Two of these run lengthwise in a wafer dryer's rotor, joining its front ring to its back plate and counterweighing an off-centre cassette. The faces of ring and plate are 153 mm apart, and each has a blind seat 12.1 mm wide and 1.5 mm deep. From the rotor's axis, the seats lie 56 mm to either side and 97 mm up. For balance each piece must weigh 78 g. The rotor reaches 2,800 rpm, is sprayed with deionised water and dried with hot nitrogen, and no liquid may lodge anywhere. 400 pieces a year.

The seats settle the outside and the length: 12 mm, and 153 + 2 × 1.5 = 156 mm. What remains is the mass. A solid 316L bar would weigh 141 g and throw the rotor out of balance, so I use tube with an 8 mm bore. Its section of 62.8 mm² gives 78 g.

The lighter tube also bends less under its own weight. At a radius of 112 mm and 2,800 rpm it pulls outward with 0.078 × 0.112 × 293² = 750 N, spread along its length. Taken as simply supported, that is 750 × 153 / 8 / 136 = 105 MPa, against a yield of 170. Welded ends make it stiffer still.

Tube is sawn to length and the ends squared; no other work is needed. Each end stands in its blind seat and is welded all round, which closes the bore, so no water can get in and drip out later onto dry wafers.

The model, in CadQuery:

```python
"""Tie rod. With the wafer rod, the pair balances a full cassette. Each end stands in a blind seat and is welded all round, so no liquid gets in"""

import cadquery as cq

ROTOR_T = 6
ROTOR_FRONT = 62
ROTOR_BACK = 221
CAGE_START = ROTOR_FRONT + ROTOR_T
CAGE_L = ROTOR_BACK - CAGE_START
TENON_L = 1.5
TIE_D = 12
TIE_BORE = 8
outer = TIE_D
inner = TIE_BORE
length = CAGE_L + 2 * TENON_L

result = cq.Workplane("XY").circle(outer / 2).circle(inner / 2).extrude(length)
```
